A rover's Wi-Fi antenna is 189 mm tall and held only by the small threaded socket at its foot. Knocks from the side would work that socket loose, so the antenna needs a steady rest higher up.

Requirements:
- It mounts on a vertical sheet face with one M3 clinch nut.
- The antenna is a vertical rod, 13 mm across at this height, with its axis 41 mm out from that face, straight in front of the nut.
- The antenna is screwed into its socket after the rest is fitted, turning as it goes, and must come out again without tools.
- It weighs 18 g; allow for a few newtons from a passing hand.
- It must not disturb the radio signal.

The year's need is 300.

Metal beside an antenna would affect its signal, so the rest is plastic. At 300 a year a mould does not pay, and PA12 is printed instead.

It is a plain round post, 12 mm across and 37.5 mm long, standing out from the sheet. Its end is hollowed to a radius of 6.7 mm, 0.2 mm more than the antenna's, and reaches about 3 mm round it. The antenna can turn in this saddle while it is screwed down, and nothing has to be undone to remove it. The price is that the saddle supports it only inward and, a little, fore and aft.

The screw goes in through the saddle, down a 6.5 mm bore, and clamps a 4 mm floor, so a short M3 x 8 is enough. A shallow groove runs round the post 24 mm from its foot.

CAD program (build123d, mm):

```python
"""Antenna brace. Steadies an antenna in a saddle, through which its screw is driven; z runs out from the sheet face that it mounts on, and y is up."""

from build123d import *

UP = (Align.CENTER, Align.CENTER, Align.MIN)
SIDES = (1, -1)
CLEAR = {2.5: 2.9, 3: 3.4, 4: 4.5}  # clearance holes


def both(*points):
    """The points and their mirror images in x."""
    return [(side * x, y) for x, y in points for side in SIDES]


STAND_BACK = 55
ANTENNAS = both((96, -95))
ANTENNA_D = 13
BRACE_D = 12
BRACE_BITE = 3
BRACE_FLOOR = 4
BRACE_SEAM = 24
BRACE_L = ANTENNAS[0][0] - STAND_BACK - ANTENNA_D / 2 + BRACE_BITE


def sleeve(bore, outside, length):
    with BuildPart() as part:
        Cylinder(outside / 2, length, align=UP)
        Hole(bore / 2)
    return part.part


with BuildPart() as brace:
    Cylinder(BRACE_D / 2, BRACE_L, align=UP)
    with Locations((0, 0, ANTENNAS[0][0] - STAND_BACK)):
        Cylinder(ANTENNA_D / 2 + 0.2, 2 * BRACE_D, rotation=(90, 0, 0), mode=Mode.SUBTRACT)
    with Locations((0, 0, BRACE_L)):
        CounterBoreHole(CLEAR[3] / 2, 6.5 / 2, BRACE_L - BRACE_FLOOR)
    with Locations((0, 0, BRACE_SEAM)):
        add(sleeve(BRACE_D - 1, BRACE_D + 1, 1), mode=Mode.SUBTRACT)

result = brace.part
```
